A driverless forklift has a service hatch in each side wall. This part holds the hatch in its opening and lets the traction battery pass. Dimensions are from the centre of the opening.

- The wall is 12.7 mm steel; the opening is 544 × 358 mm with 6 mm corners.
- The hatch is a 4.76 mm sheet that must lie flush with the wall's outside. Its four countersunk M5 holes are at ±258 mm across and ±163 mm up.
- The battery slides out through the opening. It takes up −242 to +158 mm across and −158 to +152 mm in height.
- The hatch is taken off often, outdoors, by one person with a key.
- 40 are needed a year.

The hatch needs a ledge with threads, and the battery decides how wide that ledge may be. I cut a flat ring from 7.94 mm S355 plate by laser and weld it into the opening. Plate and hatch together make up the wall's 12.7 mm, so the ring ends flush with the wall's inside while the hatch lies flush outside.

The outline is 543.6 × 357.6 mm, which leaves 0.2 mm a side to drop it in. The window is 496 × 328 mm. At the ends the land is about 24 mm wide and holds the screws; the battery still clears it by 6 mm. Above and below it is only about 15 mm: a 24 mm land there would catch the battery's underside by 3 mm.

The four M5 threads run through the full 7.94 mm, so no loose nuts are needed behind the wall. The ring is painted after welding.

The part in build123d (millimetres):

```python
"""Hatch frame. From the centre of the opening x runs across and y runs up the wall; z = 0 is the wall's outside, and UP points out of the wall."""

from functools import cache
from build123d import *

T5 = 4.76
T8 = 7.94
T13 = 12.7
UP = (0, 0, 1)
DOWN = (0, 0, -1)
SIDES = (-1, 1)  # left and right, or low and high
CUT = Mode.SUBTRACT
HATCH_W = 544
HATCH_H = 358
LAND = 15
HATCH_LAND = 24
HATCH_HOLES = [(u * (HATCH_W / 2 - 14), v * (HATCH_H / 2 - 16)) for u in SIDES for v in SIDES]


def wide(half, centre=0):
    return centre - half, centre + half


def level(points, z, at=(0, 0)):
    return [(x + at[0], y + at[1], z) for x, y in points]


def outline(*points):
    """A closed sketch through (x, y) or (x, y, corner radius)."""
    with BuildSketch() as sketch:
        Polygon(*(p[:2] for p in points), align=None)
        for x, y, *radius in points:
            if radius:
                fillet(sketch.vertices().sort_by_distance((x, y, 0))[0], radius[0])
    return sketch.sketch


def panel(x, y, r):
    return outline((x[0], y[0], r), (x[1], y[0], r), (x[1], y[1], r), (x[0], y[1], r))


def holes(points, way, d, depth):
    with Locations(*(Plane(p, z_dir=way) for p in points)):
        Cylinder(d / 2, depth, align=(Align.CENTER, Align.CENTER, Align.MIN), mode=CUT)


def flat(sketch, z, t, mode=Mode.ADD):
    """A sketch in (x, y), from z upward."""
    extrude(Plane.XY.offset(z) * sketch, amount=t, dir=UP, mode=mode)


@cache
def make_hatch_frame():
    with BuildPart() as frame:
        flat(panel(wide(HATCH_W / 2 - 0.2), wide(HATCH_H / 2 - 0.2), 6), -T13, T8)
        flat(panel(wide(HATCH_W / 2 - HATCH_LAND), wide(HATCH_H / 2 - LAND), 6), -T13, T8, CUT)
        holes(level(HATCH_HOLES, -T5), DOWN, 5, T8)
    return frame.part


result = make_hatch_frame()
```
